- Ties two rails of a cabinet's base frame together at the corner, and holds a removable, splayed leg.
- Datum: middle of the leg's flat heel, which faces the inside of the frame along the corner's diagonal.
- The rails' inner faces start 12.1 mm to each side of the datum and run inward at 45°, square to each other. Both rails are 60 mm high.
- Each rail has two 8 mm dowel holes, 18 mm deep, 16 mm along its face from that start, 15 mm above and below mid height. Dowels are 35 mm long.
- The leg is 24 mm thick. Two M6 studs stand 40 mm out of its heel, square to it, 15 mm above and below mid height. Each takes an 18 x 1.6 mm washer and a 5.2 mm nut, tightened from inside the frame.
- The leg levers on the joint with 50 Nm, pulling its lower stud outward.
- Hidden in use; 12,000 a year.

The studs set the thickness. Of their 40 mm, washer and nut take 6.8, so the block may be 33 at most. I make it 32, and the stud ends 1.2 mm past the nut.

It is planed oak, 60 high like the rails. Both ends are mitred at 45°, from 88.2 long inside to 24.2 at the leg, so one straight piece fills the corner and gives the heel a flat seat.

Each glued end is 45 x 60 mm. The rails stand at 45° to the leg, so each end may take 50 / √2 = 35 Nm of twist, which makes about 1.3 MPa in the glue. Mitred ends are partly end grain, which glues less well, so two dowels go into each. Their holes are 18 deep and stop about 4 mm short of the bolt holes at the same height.

The lower stud pulls 50 Nm / 45 mm = 1.1 kN, or 5 MPa under its washer. The bolt holes are 7 mm, so the M6 studs find their way in. The block stays bare.

The model, in CadQuery:

```python
"""Corner block. Glued and dowelled to two rails; the leg's two bolts pass through it

Origin: middle of the block, z up. The brief's datum, the middle of the leg's heel, is at (0, 16, 0).
"""

import math
import cadquery as cq

EASE = 1  # the radius on its arrises
RAIL_H = 60
OAK_T, OAK_PLAY = 24, 0.2  # the leg, and its play between the rails; the rails are as thick
BLOCK_T, BLOCK_DOWEL = 32, 16  # corner block, and its dowels from the mitre's edge at the leg
FRAME_ROWS = (-15, 15)  # dowels and bolts, from a rail's mid height
DOWEL_D = 8
FRAME_DEPTH = 18
BOLT_HOLE = 7
SLOT = OAK_T + OAK_PLAY
BLOCK_L = SLOT + 2 * BLOCK_T


def planed(length, thickness=OAK_T):
    return cq.Workplane("XY").box(length, thickness, RAIL_H).edges("|X").fillet(EASE)


def mitred(length, thickness=OAK_T):
    """A planed length with its long face toward -y."""
    mitres = (
        cq.Workplane("XY")
        .polyline([
            (-length / 2 - thickness, -1.5 * thickness),
            (length / 2 + thickness, -1.5 * thickness),
            (0, (length - thickness) / 2),
        ])
        .close()
        .extrude(RAIL_H, both=True)
    )
    return planed(length, thickness).intersect(mitres)


block = mitred(BLOCK_L, BLOCK_T)

# Dowel holes, square to each mitre
dowel_x = SLOT / 2 + BLOCK_DOWEL / math.sqrt(2)
dowel_y = BLOCK_T / 2 - BLOCK_DOWEL / math.sqrt(2)
for end in (1, -1):
    mitre = cq.Plane(origin=(end * dowel_x, dowel_y, 0), xDir=(0, 0, 1), normal=(-end, -1, 0))
    dowels = (
        cq.Workplane(mitre)
        .pushPoints([(z, 0) for z in FRAME_ROWS])
        .circle(DOWEL_D / 2)
        .extrude(FRAME_DEPTH)
    )
    block = block.cut(dowels)

# Holes for the leg's bolts
bolts = (
    cq.Workplane("XZ")
    .pushPoints([(0, z) for z in FRAME_ROWS])
    .circle(BOLT_HOLE / 2)
    .extrude(BLOCK_T, both=True)
)

result = block.cut(bolts)
```
